- Links a servo's horn to the horn of a drone's tail flap, so that both turn by the same angle, ±25°.
- Datum: the horns' faces on the boom side, which lie in one plane.
- Both horns are 2 mm thick, with holes of 2.05 mm, 66 mm apart.
- A push-on clip for a 2 mm shaft, 0.6 mm thick, goes on behind each horn.
- The servo's body begins 4.5 mm behind the datum plane. On the boom side, 15 mm are free.
- Force: about 5 N in flight, and 50 N either way if the servo stalls.
- It hangs in the open air under the tail, in rain and dust.
- 4,000 a year.

A single bent wire does the job without joints that could add play. It is 2 mm stainless spring steel, which needs no coating outdoors. In the 2.05 mm holes the two ends together allow 0.1 mm of lost motion.

The wire is a flat U with legs 66 mm apart. The middle of its long side lies 3.1 mm from the horns' plane: the bends have a 3 mm radius, and the last 0.1 mm keeps the curve out of the holes. The legs reach 4.2 mm past the plane, enough for horn and clip, and stop short of the servo.

That offset bends the wire. At stall, 50 N × 4.1 mm to the middle of the horn gives 205 N mm, or 260 MPa over 0.79 mm³, and the direct pull adds 16 MPa. Hard-drawn spring wire takes that elastically. Buckling over 66 mm would need about 340 N. A push of 50 N is a seventh of that, but it bows the wire further out: the bending grows by a factor of 1.21, to about 315 MPa, or 330 MPa with the direct push. That is still elastic.

The part in CadQuery (millimetres):

```python
"""Ruddervator pushrod."""

import cadquery as cq

TAIL_TRAIL = (1067, -0.018)
RUDDER = dict(trail=TAIL_TRAIL, trail_z=0, hinge=(1027, 0), nose=5.3, root=24, cap=15, gap=8, tip=347, pin_from=17, link=66, servo_z=-1.3, travel=25)
LINK_D = 2
LINK_BEND = 3
LINK_OFFSET, LINK_LEG = LINK_BEND + 0.1, 4.2
flap = RUDDER

half = flap["link"] / 2
path = (
    cq.Workplane("XY")
    .moveTo(LINK_LEG, -half)
    .lineTo(LINK_BEND - LINK_OFFSET, -half)
    .tangentArcPoint((-LINK_OFFSET, LINK_BEND - half), relative=False)
    .lineTo(-LINK_OFFSET, half - LINK_BEND)
    .tangentArcPoint((LINK_BEND - LINK_OFFSET, half), relative=False)
    .lineTo(LINK_LEG, half)
)
wire = cq.Workplane("ZY", origin=(LINK_LEG, -half, 0)).circle(LINK_D / 2).sweep(path)

result = wire
```
